A radio-frequency coil on a chamber lid stands under an aluminium hood that is open at the rear. Close that side, so that the hood shields at 13.56 MHz and the coil's two ends are held. Datum: the middle of the lid's upper rear edge; x right, z up. The hood is 76 mm wide and 81.5 mm high and ends 2 mm short of the lid's rear. It has M3 nuts in both side walls, 6 mm forward of its end at z 50. The lid is 12 mm thick, with M3 threads in its rear face at x ±15, z −5. A 5/8-24 coaxial jack goes at x −21.5, z 61, and an M4 earth post at x 21.5, z 34. The hood's feet lie on the lid. Warm, dry air; 60 a year.

A shield works only if its joints conduct, so the plate must lap the hood and bear on the lid. I cut it from 1.5 mm 5052, fold it and leave it bare for contact.

Two side flanges reach 13.5 mm forward over the hood's walls, with 76 mm between them. A 3.4 mm hole in each takes a screw into the hood's nut. The flanges start 6 mm above the lid, clear of the hood's feet.

Below that the plate narrows to 67 mm and runs down to z −11, so it lies on nearly the whole thickness of the lid. Two M3 screws at z −5 draw it tight there.

The jack has a 16.1 mm hole and the earth post one of 4.5 mm. Both clamp straight on bare metal, which gives the coil's current a short way back. The top edge is level with the hood's at 81.5 mm. The 2 mm between them stays open: it keeps the hood's end out of the bends' 1.5 mm inner radius, and a slot 76 mm long leaks little at a wavelength of 22 m.

The part in OpenSCAD (millimetres):

```openscad
// Source back plate. About the middle of its inner face, level with the lid's top.

$fn = 96;
eps = 0.01;

SIDES = [-1, 1];
CLEAR_3 = 3.4;
CLEAR_4 = 4.5;
JACK_HOLE = 16.1;  // for an N jack
SHEET = 1.5;
BODY_D = 144;
PLATE_T = 12;
SOURCE_Y = 28;
SOURCE_CAP_T = 12;
POST_L = 56;
SOURCE_H = 2 * SOURCE_CAP_T + POST_L;
COIL_R = 21.5;
COIL_PITCH = 6;
COIL_TURNS = 4.5;
HOT_Z = 61;
COLD_Z = HOT_Z - COIL_TURNS * COIL_PITCH;
SHIELD_W = 76;
SHIELD_BACK = BODY_D / 2 - SOURCE_Y;
SHIELD_LAP = 15;
SHIELD_LAP_Y = SHIELD_BACK - 8;
SHIELD_LAP_Z = 50;
BACK_PLATE_SCREWS = [for (s = SIDES) [s * 15, -5]];
BACK_PLATE_STEP = 6;

side = SHIELD_W / 2 + SHEET;
top = SOURCE_H + SHEET;

// One skin of the bent sheet, with radius r at both bends, open at the front.
module skin(r, front) {
    bend_x = side - 2 * SHEET;
    bend_y = -SHEET;
    hull() {
        for (s = SIDES)
            translate([s * bend_x, bend_y]) circle(r);
        translate([-bend_x - r, front])
            square([2 * (bend_x + r), bend_y - front]);
    }
}

// The section of bent sheet: the back and a square flange at each side.
module folded() {
    front = SHEET - SHIELD_LAP;
    difference() {
        skin(2 * SHEET, front);
        skin(SHEET, front - eps);
    }
}

// A hole through the back, at x and z.
module drill(x, z, d) {
    translate([x, -eps, z])
        rotate([-90, 0, 0])
            cylinder(d = d, h = SHEET + 2 * eps);
}

difference() {
    union() {
        translate([0, 0, BACK_PLATE_STEP])
            linear_extrude(top - BACK_PLATE_STEP) folded();
        translate([BACK_PLATE_STEP - side, 0, 1 - PLATE_T])
            cube([2 * (side - BACK_PLATE_STEP), SHEET, BACK_PLATE_STEP - 1 + PLATE_T + eps]);
    }
    translate([-side - eps, SHIELD_LAP_Y - SHIELD_BACK, SHIELD_LAP_Z])
        rotate([0, 90, 0])
            cylinder(d = CLEAR_3, h = 2 * (side + eps));
    for (p = BACK_PLATE_SCREWS)
        drill(p[0], p[1], CLEAR_3);
    drill(-COIL_R, HOT_Z, JACK_HOLE);
    drill(COIL_R, COLD_Z, CLEAR_4);
}
```
